- Drives a linear axis from a planetary gearbox along a rack: module 2, 20 degrees, 24 mm wide.
- Speed: 1.26 m/s at 375 rpm on one axis, 1.0 m/s at 300 rpm on another; the same part for both.
- Distances from the gearbox's mounting face: shaft shoulder at 12 mm, shaft end at 48 mm, rack from 26 to 50 mm on the harder worked axis and 1 mm further on the other. A flat wall behind the rack starts at 50 mm and ends 8 mm beyond the tooth tips.
- Shaft: 22 mm, with a 6 x 6 x 28 key standing 2.5 mm proud, and an M8 thread in its end for a clamping washer.
- The gearbox sits behind a 20 mm plate with an 80 mm bore. It should come out with the pinion on.
- Peak tooth force 4,500 N, reversing.
- 60 a year.

Speed sets the size: 1.26 m/s at 375 rpm needs a pitch radius of 32 mm, which is 32 teeth of module 2. The tips measure 68 mm and pass through the 80 mm bore.

A 40 mm hub, 12.5 mm long, carries the toothed rim out to the rack. The 24 mm rim ends at 48.5 mm, 1.5 mm short of the wall, and meshes over 22.5 mm of the rack. Overall length is 36.5 mm on a 36 mm shaft seat, so the washer clamps the pinion and not the shaft's end.

At 4,500 N the tooth root sees about 4,500 / (22.5 x 2 x 0.364) = 275 MPa, reversing. Plain carbon steel would leave little margin, so I choose 42CrMo4 with induction-hardened teeth.

The blank is turned, the teeth are hobbed and the keyway is broached right through. Grinding follows hardening. Lead-ins of 0.5 mm at both ends of the bore help it on to the shaft.

CAD program (CadQuery, mm):

```python
"""Drive pinion. The hub's end is on z = 0 and meets the shaft's shoulder, 12 mm from the gearbox's mounting face; +Z points away from the gearbox."""

import math
import cadquery as cq

LEAD_IN = 0.5
PINION, BACKLASH = (2, 32, 24), 0.15  # module, teeth, width
OUTPUT_D = 22
KEY_W = 6
KEY_SEAT = 3.5
PINION_HUB_D, PINION_L = 40, 36.5


def involute_wheel(gear, z):
    """The outline of a spur gear with 20 degree teeth, one of them on +X."""
    module, teeth, _ = gear
    pitch_r = module * teeth / 2
    base, tip, root = pitch_r * math.cos(math.radians(20)), pitch_r + module, pitch_r - 1.25 * module
    roll = lambda r: math.tan(math.acos(base / r)) - math.acos(base / r)
    half = lambda r: (math.pi * module / 2 - BACKLASH) / (2 * pitch_r) + roll(pitch_r) - roll(max(r, base))
    point = lambda r, k, side: (r * math.cos(a := 2 * math.pi * k / teeth + side * half(r)), r * math.sin(a))
    wheel = cq.Workplane("XY").workplane(offset=z).moveTo(*point(root, 0, -1))
    for k in range(teeth):
        wheel = (
            wheel.lineTo(*point(base, k, -1))
            .threePointArc(point(pitch_r, k, -1), point(tip, k, -1))
            .threePointArc(point(tip, k, 0), point(tip, k, 1))
            .threePointArc(point(pitch_r, k, 1), point(base, k, 1))
            .lineTo(*point(root, k, 1))
            .threePointArc(point(root, k + 0.5, 0), point(root, k + 1, -1))
        )
    return wheel.close()


KEYWAY_TO = OUTPUT_D / 2 - KEY_SEAT + KEY_W + 0.3


def spur_gear(gear, bore, hub_d, length, keyway):
    """Hub below, rim above, with a lead-in at both ends of the bore."""
    width = gear[2]
    hub = length - width
    key_w, keyway_to = keyway
    return (
        cq.Workplane("XY")
        .circle(hub_d / 2)
        .extrude(hub)
        .union(involute_wheel(gear, hub).extrude(width))
        .faces("<Z")
        .workplane(origin=(0, 0, 0))
        .hole(bore)
        .faces("<Z")
        .edges()
        .chamfer(LEAD_IN)
        .faces(">Z")
        .edges(cq.selectors.NearestToPointSelector((0, 0, length)))
        .chamfer(LEAD_IN)
        .cut(cq.Workplane("XY").box(keyway_to, key_w, length, centered=(False, True, False)))
    )


DRIVE_PINION = (PINION, OUTPUT_D, PINION_HUB_D, PINION_L)

result = spur_gear(*DRIVE_PINION, keyway=(KEY_W, KEYWAY_TO))
```
